A cutting head is pulled along its beam by a 9 mm wide toothed belt, and this part bridges the space between the two. The rear face of the head's 2 mm steel plate is 15.6 mm in front of the belt's smooth back. Two M4 screws, 18 mm apart and 8 mm above the belt's middle, pass from the plate through this part into a toothed clamp behind the belt. The clamp must come to rest 1.3 mm behind the plane of the belt's back. The beam's top is only 8.5 mm below the belt's middle, and the part passes over it. Peak pull is 44 N, reversing constantly. Volume: 15,000 a year.

With the beam so close below, there is no room for a screw under the belt. Both screws therefore pass above it, and the section is lopsided. A flat land backs the belt, and a heel above it stands 1.3 mm further back as the clamp's stop. The belt is gripped to a set depth however hard the screws are pulled.

The land ends 4 mm below the belt's middle, which leaves 4.5 mm over the beam. The belt overhangs it by 0.5 mm, and has 0.5 mm to the heel above.

The pull acts 15.6 mm from the plate, a moment of 0.7 N m. Over screws 18 mm apart that is only 38 N, so a solid aluminium block is ample. Its section is constant along the belt, so it is extruded, sawn to 28 mm and drilled with two 4.5 mm holes, then tumbled and anodised.

CAD program (FreeCAD, mm):

```python
"""X belt block. x runs along the belt, y up from the screws' line, 8 above the belt's middle, and z forward from the belt's back to the head's plate."""

import math
import FreeCAD as App
import Part
from FreeCAD import Vector

BRACKET_T = 2
NOZZLE_Y = 279
GANTRY_Y = 327
BELT_PITCH = 3
BELT_W = 9
BELT_BACK = 0.82
BELT_LAND = 0.38
TEETH = 20
PITCH_R = TEETH * BELT_PITCH / (2 * math.pi)
CLAMP_W, CLAMP_L, CLAMP_PITCH, X_CLAMP_RISE = 28, 24, 18, 8  # belt clamps
BELT_GRIP, BELT_ROOM = BELT_BACK + BELT_LAND + 0.1, BELT_W / 2 + 0.5  # the toothed clamp seats on the block's heel with the belt's teeth squeezed
HEAD_HALF = 20
X, Z = Vector(1, 0, 0), Vector(0, 0, 1)
SIDES = (-1, 1)
X_BELT_FRONT = GANTRY_Y - PITCH_R - BELT_BACK
X_SPACER = X_BELT_FRONT - NOZZLE_Y - HEAD_HALF - BRACKET_T
CLEARANCE = {2.5: 2.9, 2.9: 3.4, 3: 3.4, 4: 4.5}

X_BLOCK_SECTION = [Vector(-CLAMP_W / 2, u, v) for u, v in ((-CLAMP_L / 2, X_SPACER), (-CLAMP_L / 2, 0), (BELT_ROOM - X_CLAMP_RISE, 0), (BELT_ROOM - X_CLAMP_RISE, -BELT_GRIP),
                                                           (CLAMP_L / 2, -BELT_GRIP), (CLAMP_L / 2, X_SPACER))]
CLAMP_HOLES = [Vector(s * CLAMP_PITCH / 2, 0, -BELT_GRIP) for s in SIDES]

spacer = Part.Face(Part.makePolygon(X_BLOCK_SECTION + X_BLOCK_SECTION[:1])).extrude(X * CLAMP_W)
spacer = spacer.makeFillet(0.5, [e for e in spacer.Edges if e.BoundBox.XLength > CLAMP_W / 2 and abs(e.CenterOfMass.x) < 1e-6
                                 and e.BoundBox.YLength < 0.01 and e.BoundBox.ZLength < 0.01])
spacer = spacer.cut([Part.makeCylinder(CLEARANCE[4] / 2, X_SPACER + BELT_GRIP, p, Z) for p in CLAMP_HOLES])

result = spacer
Part.show(result)
```
